Where each aileron of a survey aircraft ends, the wing needs a rib to hold its skins. Datum: wing parting plane, x forward, z up.

- Inboard face 783 mm from the middle; the aileron's cut-out ends at 781.3 mm by the hinge and 782.5 mm at the trailing edge.
- Inner skin faces, top / bottom: x = 100: 7.8 / -4.1; x = 60: 14.3 / -3.3; x = 20: 14.0 / -1.0; x = -20: 9.2 / 0; x = -50: 3.0 / 0.
- The skins meet at x = 113 and -62. Inside the nose a glass tape, 0.3 mm thick, joins them and reaches back to x = 108.0.
- Spar strips, 10 × 1 mm, lie against both skins at x = 55 to 65.
- The spar's web, 1.5 mm thick, stands at x = 60. It is slotted from below up to z = 5.5.
- The wing outboard of here lifts 15 N at 6 g.
- Two per aircraft, so 120 a year.

With 15 N coming in from the tip, this rib is there for shape more than strength. It is cut by laser from 1.5 mm birch plywood, light and stiff across the thin skins.

Because it stands just outboard of the aileron's cut-out, it can run nearly the whole chord, from x = 108 back to -50. There it ties the skins together beside the open corner. Both ends are blunt and stop short of the narrow edges, where a sharp wooden point would break or hold the skins apart. The front end, at x = 107.6, also clears the glass tape by 0.4 mm.

The outline leaves 0.1 mm for glue. Notches 10.4 mm wide let the spar strips pass unbroken. A 1.7 mm slot, open at the top, crosses the web's slot at half height, so the web drops over the rib and sets it upright.

The rib has a 9 mm hole at x = 34 and a 6 mm one at x = 79. Elsewhere it is too shallow to be worth opening.

The part in OpenSCAD (millimetres):

```openscad
// Tip rib, drawn flat: the sketch's y is the brief's z, and the thickness runs inboard from the outboard face at z = 0.

$fn = 96;

SKIN = 0.5;
RIB = 1.5;
GLUE = 0.1;  // bond line
SLOT_PLAY = 0.2;  // round a plywood tab
HALF_SPAN = 1000;
WING_TIP_X = 10;
WING_NOSE = 160;  // root chord ahead of the tips
WING_AFT = 108;  // and behind them
WING_NOSE_CURVE = [2.1, 2.1];  // powers of the two edges; 2 is an ellipse
WING_AFT_CURVE = [2.35, 2.35];
WING_THICK = 0.095;  // upper surface, in chords
WING_CAMBER = 0.038;
WING_BELLY = 0.036;  // lower surface: its depth, and where it turns flat
WING_HEEL = 0.62;
LAND = 4;  // bonding land at a trailing edge
SPAR_X = 60;
CAP_W = 10;
CAP_T = 1;
TIP_RIB = 783;  // inboard face
LEAD_X = 34;  // takes the wing's leads in ribs further in; none comes out this far, and here it only saves weight
LEAD_HOLE = 9;

// Half thickness of a NACA four-digit section, at the share u of its chord.
function foil(u) =
    5 * (0.2969 * sqrt(u) - 0.126 * u - 0.3516 * pow(u, 2) + 0.2843 * pow(u, 3) - 0.1036 * pow(u, 4));

function taper(share, powers) = pow(1 - pow(abs(share), powers[0]), 1 / powers[1]);

function wing_front(y) = WING_TIP_X + WING_NOSE * taper(y / HALF_SPAN, WING_NOSE_CURVE);
function wing_edge(y) = WING_TIP_X - WING_AFT * taper(y / HALF_SPAN, WING_AFT_CURVE);
function wing_chord(y) = wing_front(y) - wing_edge(y);

// The inside of the skins at one station: the nose, and the heels where they meet the parting plane.
function wing_nose(y) = wing_front(y) - SKIN;
function upper_heel(y) = wing_edge(y) + min(LAND, wing_chord(y) / 10);
function lower_heel(y) = wing_front(y) - WING_HEEL * wing_chord(y);

function tanh(v) = 1 - 2 / (exp(2 * v) + 1);
function depth(y) = pow(tanh(wing_chord(y) / 15), 2) * wing_chord(y);  // the hollow closes at a tip
function along(x, nose, heel) = min(max((nose - x) / (nose - heel), 0), 1);

function wing_top(x, y) =
    let (u = along(x, wing_nose(y), upper_heel(y)))
    depth(y) * (WING_THICK * foil(u) + WING_CAMBER * 4 * u * (1 - u));

function wing_bottom(x, y) =
    let (u = along(x, wing_nose(y), lower_heel(y)))
    -depth(y) * WING_BELLY * (1 - u) * sqrt(1 - pow(1 - u, 6));

function wing_skin(x, y, side) = side > 0 ? wing_top(x, y) : wing_bottom(x, y);

// Height of a spar cap's face against its skin.
function cap_face(x, y, side) =
    let (
        a = wing_skin(SPAR_X - CAP_W / 2, y, side),
        b = wing_skin(SPAR_X + CAP_W / 2, y, side)
    )
    a + (b - a) * ((x - SPAR_X) / CAP_W + 0.5) - side * GLUE;

function web_edge(y, side) =
    side * (min([for (d = [-1, 1]) side * cap_face(SPAR_X + d * RIB / 2, y, side)]) - CAP_T - GLUE / 2);

function web_middle(y) = (web_edge(y, 1) + web_edge(y, -1)) / 2;

function wing_middle(x, y) = (wing_top(x, y) + wing_bottom(x, y)) / 2;

// Slope at the first of four points, from the cubic through them at parameters t.
function end_slope(p, t) =
    let (
        a = (p[1] - p[0]) / (t[1] - t[0]),
        b = (p[2] - p[1]) / (t[2] - t[1]),
        c = (p[3] - p[2]) / (t[3] - t[2]),
        ab = (b - a) / (t[2] - t[0]),
        bc = (c - b) / (t[3] - t[1]),
        abc = (bc - ab) / (t[3] - t[0])
    )
    a + (t[0] - t[1]) * (ab + (t[0] - t[2]) * abc);

// Slopes from point i on that keep the curvature continuous; h holds the chord lengths,
// c and g carry the elimination forward.
function slopes(p, h, last, i, c, g) =
    i == len(p) - 1 ? [last] :
    let (
        den = 2 * (h[i - 1] + h[i]) - h[i] * c,
        rhs = 3 * (h[i] / h[i - 1] * (p[i] - p[i - 1]) + h[i - 1] / h[i] * (p[i + 1] - p[i])),
        c_i = h[i - 1] / den,
        g_i = (rhs - h[i] * g) / den,
        rest = slopes(p, h, last, i + 1, c_i, g_i)
    )
    concat([g_i - c_i * rest[0]], rest);

// Cubic spline through the points p, each span drawn in n pieces.
function spline(p, n = 16) =
    let (
        k = len(p) - 1,
        h = [for (i = [0 : k - 1]) norm(p[i + 1] - p[i])],
        first = end_slope(
            [for (i = [0 : 3]) p[i]],
            [0, h[0], h[0] + h[1], h[0] + h[1] + h[2]]),
        last = -end_slope(
            [for (i = [0 : 3]) p[k - i]],
            [0, h[k - 1], h[k - 1] + h[k - 2], h[k - 1] + h[k - 2] + h[k - 3]]),
        m = concat([first], slopes(p, h, last, 1, 0, first))
    )
    concat(
        [for (i = [0 : k - 1], j = [0 : n - 1])
            let (s = j / n, r = 1 - s)
            p[i] * (1 + 2 * s) * r * r + p[i + 1] * s * s * (3 - 2 * s)
                + h[i] * s * r * (m[i] * r - m[i + 1] * s)],
        [p[k]]);

function reverse(p) = [for (i = [len(p) - 1 : -1 : 0]) p[i]];

out = TIP_RIB + RIB;
nose = wing_nose(out);
heel = upper_heel(out);
fore = nose - 0.03 * (nose - heel);
aft = heel + 12;
knee = lower_heel(out);

module outline() {
    top = spline([for (k = [0 : 14])
        let (x = fore + (aft - fore) * pow(k / 14, 1.5))
        [x, wing_top(x, out) - GLUE]]);
    bottom = spline([for (k = [0 : 10])
        let (x = fore + (knee - fore) * pow(k / 10, 1.5))
        [x, wing_bottom(x, out) + GLUE]]);
    polygon(concat(top, [[aft, GLUE]], reverse(bottom)));
}

module cap_slot(side) {
    a = SPAR_X - CAP_W / 2 - 0.2;
    b = SPAR_X + CAP_W / 2 + 0.2;
    polygon([
        [a, cap_face(a, out, side) - side * (CAP_T + GLUE)],
        [b, cap_face(b, out, side) - side * (CAP_T + GLUE)],
        [b, side * 30],
        [a, side * 30]
    ]);
}

linear_extrude(height = RIB)
difference() {
    outline();

    for (side = [1, -1])
        cap_slot(side);

    translate([SPAR_X - (RIB + SLOT_PLAY) / 2, web_middle(TIP_RIB)])
        square([RIB + SLOT_PLAY, 20]);

    translate([LEAD_X, wing_middle(LEAD_X, out)])
        circle(d = LEAD_HOLE);

    for (x = [5, 79, 110]) {
        room = wing_top(x, out) - wing_bottom(x, out) - 10;
        if (room > 5 && x < fore - 25)
            translate([x, wing_middle(x, out)])
                circle(d = floor(room));
    }
}
```
